Fixed axle for a track wheel on an underwater crawler. Distances run outward from the inboard face of the beam that holds it.

- Beam: 0 to 12 mm, 12 mm reamed hole. An M5 screw pulls the axle in from behind.
- Wheel: inboard face at 24 mm. Its two bearings, 12 x 28 x 8, stand at 42 to 50 and 69 to 77 mm, with a DIN 471 circlip outside the second.
- Rubbing seals: a 16 mm lip at 25.5 to 32.5 mm and a 12 mm lip at 86.5 to 93.5. Both bearings and the outer seal go on from the free end.
- Outer plate: 96.3 to 102.3 mm, 8 mm hole, with a 1.6 mm washer inboard of it. An M5 stud clamps it from outside.
- Load: at worst the whole robot, 216 N, plus 155 N from the belt, at 59.5 mm.
- Salt water and grit. 240 a year.

Seal lips carrying grit cut a groove in soft steel, so the axle is 316 with hard chrome where they run. It is turned between the tailstock and the chuck.

From the beam outward it steps down, so everything slides on from the free end. An 11.98 mm pilot sits in the beam, and a 22 mm shoulder pulls up against it. Next comes a 16 mm neck for the inner seal. Its end tapers to 14.4 to open the lips, and makes the stop for the first bearing.

The journal is 11.98 mm. Past the circlip groove it drops to 11.9, so that the chromed land of the outer seal stays below the bearings' bore. That land ends in a chamfer of only 0.3 mm, which would cut the seal's lip, so the outer seal goes on over a thin tapered thimble. A 7.94 mm tip enters the outer plate, and its shoulder bears on the washer.

If the outer plate carried nothing, 371 N at 47.5 mm from the beam would give about 108 MPa in the pilot, about half of what 316 stands before it yields. Both ends are tapped M5.

CAD program (CadQuery, mm):

```python
"""Road axle.

z runs outward from the beam's inboard face. WHEEL_IN, OUTER_X and the other places from which BEAM_X is taken are x, measured from the crawler's middle.
"""

import cadquery as cq

PITCH = {5: 0.8}
EDGE = 0.3  # lead-in on shafts
SLIP = 0.02
RUN = 0.06

PLATE, BEAM = 6, 12
INNER_X = 137
BEAM_X = INNER_X + PLATE
WHEEL_IN, WHEEL_OUT, DISC = 167, 238, 18
WHEEL_GAP = 1.3
OUTER_X = WHEEL_OUT + WHEEL_GAP
WHEEL_BEARING = (12, 28, 8)  # ISO 15, 6001
WHEEL_SEALS = [(16, 30, 7), (12, 30, 7)]
WHEEL_CLIP, END_FLOAT = (11.5, 15, 1), 0.2  # DIN 471, 12
WHEEL_CLIP_X = WHEEL_OUT - DISC + END_FLOAT
AXLE_PILOT, AXLE_SHOULDER, AXLE_NECK, AXLE_TIP = 12, 22, WHEEL_SEALS[0][0], 8
SHORT = 0.3  # a pilot ends short of its plate's far face
NECK_X, NECK_END, NECK_LEAD = WHEEL_IN - 2 - BEAM_X, WHEEL_IN + DISC - BEAM_X, (14.4, 2.2)  # the lead-in opens the seal's lips
TIP_X = OUTER_X + PLATE - SHORT - BEAM_X
THRUST_WASHER = (8.4, 16, 1.6)  # ISO 7089, M8; it spreads the outer M5 stud's pull over the outer plate
JOURNAL, JOURNAL_END = WHEEL_BEARING[0] - SLIP, OUTER_X - THRUST_WASHER[2] - BEAM_X
CLIP_SEAT = (WHEEL_CLIP[0], WHEEL_CLIP_X - 0.05 - BEAM_X, WHEEL_CLIP[2] + 0.1)
SEAL_LAND, SEAL_LAND_X, LAND_CONE = 11.9, 225, 1  # the outboard seal's land lies under the journal's size, so that the bearings pass over its chrome

ROOT, TIP = AXLE_PILOT - SLIP, AXLE_TIP - RUN
LAND_Z = SEAL_LAND_X - BEAM_X

# Corners (diameter, z)
ROAD_AXLE = [
    (0, SHORT),
    (ROOT - 2 * EDGE, SHORT),
    (ROOT, SHORT + EDGE),
    (ROOT, BEAM),
    (AXLE_SHOULDER - 2 * EDGE, BEAM),
    (AXLE_SHOULDER, BEAM + EDGE),
    (AXLE_SHOULDER, NECK_X - EDGE),
    (AXLE_SHOULDER - 2 * EDGE, NECK_X),
    (AXLE_NECK, NECK_X),
    (AXLE_NECK, NECK_END - NECK_LEAD[1]),
    (NECK_LEAD[0], NECK_END),
    (JOURNAL, NECK_END),
    (JOURNAL, LAND_Z - LAND_CONE),
    (SEAL_LAND, LAND_Z),
    (SEAL_LAND, JOURNAL_END - EDGE),
    (SEAL_LAND - 2 * EDGE, JOURNAL_END),
    (TIP, JOURNAL_END),
    (TIP, TIP_X - EDGE),
    (TIP - 2 * EDGE, TIP_X),
    (0, TIP_X),
]


def tapped(body, end, m, depth):
    """A blind thread is drilled three pitches deeper than it is tapped."""
    body = body.faces(end).workplane(origin=(0, 0, 0)).hole(m, depth)
    return body.faces(end).workplane(origin=(0, 0, 0)).hole(m - PITCH[m], depth + 3 * PITCH[m])


axle = (
    cq.Workplane("XZ")
    .polyline([(d / 2, z) for d, z in ROAD_AXLE])
    .close()
    .revolve(360, (0, 0, 0), (0, 1, 0))
)

seat_d, seat_z, seat_wide = CLIP_SEAT
groove = (
    cq.Workplane("XY", origin=(0, 0, seat_z))
    .circle(AXLE_SHOULDER / 2)
    .circle(seat_d / 2)
    .extrude(seat_wide)
)
axle = axle.cut(groove)

axle = tapped(axle, "<Z", 5, 12)
axle = tapped(axle, ">Z", 5, 13)

result = axle
```
